The upper end of an exoskeleton's knee actuator hangs from two flat cheeks behind a carbon tube, and this part holds the cheeks to the tube. The tube is 25 mm outside and 22 mm inside, up to 0.25 mm under size, and may be cross-drilled. Taking its axis and the knee's height as datum, the actuator's pin lies 76 mm behind and 150 mm up. The cheeks take the actuator's rod end, 12 mm wide, between them: their inner faces are 13 mm apart on a full-size tube, and must stay more than 12 mm apart when this part is drawn shut on a smaller one. Two 6 mm studs join them to this part, 23.5 mm behind the axis at heights of 145 and 165 mm; the studs can also draw it shut. The actuator pulls and pushes nearly along the tube with 1,128 N. Its height must not change even if the grip is lost. The tube is free from 76 to 183 mm. Ten a year are needed.

A split ring suits a tube whose size varies: it closes on the tube without biting into the carbon. I mill it from a 6061-T6 block, bored to 25 mm.

The ring is 28 mm outside. At the back a lug, 13 mm wide, reaches 31 mm from the axis and seats the cheeks. A 1.5 mm slit lets the studs pull it shut, and 6.5 mm fillets lead the lug into the thin ring. On the smallest tube the slit closes by 0.25 x π = 0.8 mm, which leaves 12.2 mm for the rod end. The stud holes are reamed together with the cheeks, so both studs share the load.

The force acts about 75 mm off the clamp's middle, which makes 85 N m. Over the 42 mm height the peak pressure on the tube is 85,000 x 6 / (25 x 42²) = 12 MPa.

Friction alone must not set the height. A 5 mm hole runs right through at mid-height for a dowel, which passes through the tube as well.

CAD program (FreeCAD, mm):

```python
"""Anchor clamp. The tube's axis is z, and z = 0 is the clamp's underside, 134 mm above the knee; x points ahead, y toward the leg."""

import math
import FreeCAD as App
import Part
from FreeCAD import Vector

LEAD_IN = 0.3


def polar(radius, angle):
    return Vector(radius * math.cos(math.radians(angle)), radius * math.sin(math.radians(angle)), 0)


ROD_END_W = 12
DOWEL_D = 5
TUBE_D = 25
SLEEVE_D = 28
SLEEVE_FILLET = 6.5
LUG_X = -31
LUG_R = 1.5
SLIT = 1.5
LUG_W = ROD_END_W + 1  # the rod end still slips in between the cheeks when the clamp is drawn shut
LUG_SCREW_X = -23.5
LUG_SCREW_STEP = 20
CLAMP_H = 42
STUD_D = 6
CLAMP_PIN_MOUTH = Vector(0, -SLEEVE_D / 2, CLAMP_H / 2)
UP = Vector(0, 0, 1)
IN = Vector(0, 1, 0)


def holes(mouths, way, d, depth):
    return [Part.makeCylinder(d / 2, depth, mouth, way) for mouth in mouths]


def countersinks(mouths, way, d, depth):
    return [Part.makeCone(d / 2, d / 2 - depth, depth, mouth, way) for mouth in mouths]


def seats(mouths, way, d, depth):
    """Bores that fit, with their lead-in."""
    return holes(mouths, way, d, depth) + countersinks(mouths, way, d + 2 * LEAD_IN, 2 * LEAD_IN)


def clamp_outline(reach):
    """A ring with a lug at the back."""
    ring_r = SLEEVE_D / 2
    half_w = LUG_W / 2

    # The fillet's centre, seen from the ring's axis
    centre_r = ring_r + SLEEVE_FILLET
    angle = math.degrees(math.asin((half_w + SLEEVE_FILLET) / centre_r))
    centre = polar(centre_r, 180 - angle)

    left = [
        Vector(reach, half_w - LUG_R, 0),
        Vector(reach + LUG_R, half_w - LUG_R, 0) + polar(LUG_R, 135),
        Vector(reach + LUG_R, half_w, 0),
        Vector(centre.x, half_w, 0),
        centre + polar(SLEEVE_FILLET, -(90 + angle) / 2),
        polar(ring_r, 180 - angle),
    ]
    right = [Vector(p.x, -p.y, 0) for p in left]

    a, b, c, d, e, f = left
    k, l, m, n, o, p = right
    return Part.Face(Part.Wire([
        Part.Arc(a, b, c).toShape(),
        Part.LineSegment(c, d).toShape(),
        Part.Arc(d, e, f).toShape(),
        Part.Arc(f, Vector(ring_r, 0, 0), p).toShape(),
        Part.Arc(p, o, n).toShape(),
        Part.LineSegment(n, m).toShape(),
        Part.Arc(m, l, k).toShape(),
        Part.LineSegment(k, a).toShape(),
    ]))


def lug_screw_zs(height):
    return [height / 2 - LUG_SCREW_STEP / 2, height / 2 + LUG_SCREW_STEP / 2]


def stud_mouths(height):
    return [Vector(LUG_SCREW_X, -LUG_W / 2, z) for z in lug_screw_zs(height)]


part = clamp_outline(LUG_X).extrude(UP * CLAMP_H)
slit = Part.makeBox(-LUG_X, SLIT, CLAMP_H, Vector(LUG_X, -SLIT / 2, 0))
for tool in seats([Vector(0, 0, 0)], UP, TUBE_D, CLAMP_H) + [slit]:
    part = part.cut(tool)
part = part.removeSplitter()

studs = holes(stud_mouths(CLAMP_H), IN, STUD_D, LUG_W)
pin = holes([CLAMP_PIN_MOUTH], IN, DOWEL_D, SLEEVE_D)
for tool in studs + pin:
    part = part.cut(tool)

result = part
Part.show(result)
```
